Design the moving hook that holds down an analyser's hood. It must catch by itself when the hood is lowered, and free when a finger lifts its front.

Datum: the pivot, a 6 mm shoulder 3.4 long, on an upright bracket in the hood; y back, z up.
- Keeper, fixed to the base: a round head 8.5 across, at y 0, z -26 when shut.
- The bracket's top bends over the hook. Its underside is at z 12, inside radius 2. It may serve as a stop.
- A tension spring pulls back, with about 10 N when shut, to a post at y 21, z -13. Its other post, M3, belongs on the hook, 34 ahead and level.
- Room: base plate at z -42, hood front at y -65. The keeper's steel foot lies on the base plate under the hook, from y -16 to 16, with its top at z -40.
- Load: 100 N upward at the pivot, when a hand pulls at the shut hood.
- Finger force below 10 N. Splashes of water and milk.
- 300 a year.

All functions lie in one plane, so a flat 3 mm plate does the work. It is laser cut from stainless 304, needs no coating where fingers rub, and is tumbled to take off sharp edges.

The nose lies 0.3 under the keeper. Its lower edge slopes, so the descending hood pushes the hook aside and the spring snaps it back. The finger tab reaches 44 ahead of the pivot. With 10 N acting 13 below the pivot, it takes about 10 x 13 / 44 = 3 N to start.

The upper edge gives both stops. At rest the tail meets the bracket's bend; after 28° of lift the heel does. By then the nose is some 7 mm ahead of the keeper.

A 100 N pull acts about 12 mm off the middle of the neck, which is 15.4 x 3 mm. Bending and tension add up to some 12 MPa, far below yield. The 6.3 mm eye turns freely on the shoulder.

The part in FreeCAD (millimetres):

```python
"""Hood latch. A spring draws it under the keeper, until its tail meets the bracket; lifting the handle at its front frees it. Its origin is the pivot."""

import math
import FreeCAD as App
import Part
from FreeCAD import Vector

SHEET = 2  # all folded steel; the inside radius equals the thickness


def prism(corners, start, end):
    """A plate along X through the (y, z) corners; a third number rounds that corner."""
    points = [Vector(start, c[0], c[1]) for c in corners]
    solid = Part.Face(Part.makePolygon(points + points[:1])).extrude(Vector(end - start, 0, 0))
    for y, z, r in (c for c in corners if len(c) > 2):
        middle = Vector((start + end) / 2, y, z)
        edges = [e for e in solid.Edges if e.CenterOfMass.distanceToPoint(middle) < 0.001]
        solid = solid.makeFillet(r, edges)
    return solid


def rod(d, start, end, at=(0, 0)):
    return Part.makeCylinder(d / 2, end - start, Vector(start, *at), Vector(1, 0, 0))


BRACKET_EYE = 14
LATCH_DROP, LATCH_T, LATCH_EYE, LATCH_SWING, KEEPER_D = 26, 3, 6.3, 28, 8.5
LATCH_POSTS = [(-13, -13), (21, -13)]

hook, throat, roof = -LATCH_DROP - KEEPER_D / 2 - 0.3, -KEEPER_D / 2 - 0.3, BRACKET_EYE - 1.575 * SHEET  # tail and heel meet the bracket's bend
heel = (roof - 20 * math.sin(math.radians(LATCH_SWING))) / math.cos(math.radians(LATCH_SWING))
latch = prism([(18, roof), (-5, 7, 4), (-20, heel), (-20, -20, 3), (-44, -26, 3), (-44, -35, 3), (-4, -39.6, 0.8), (3, hook - 0.7), (3, hook), (throat, hook), (throat, -16, 2), (8, -8, 3), (18, 3, 3)], 0, LATCH_T)
latch = latch.cut(rod(LATCH_EYE, 0, LATCH_T))
latch = latch.cut(rod(3, 0, LATCH_T, LATCH_POSTS[0]))

result = latch
Part.show(result)
```
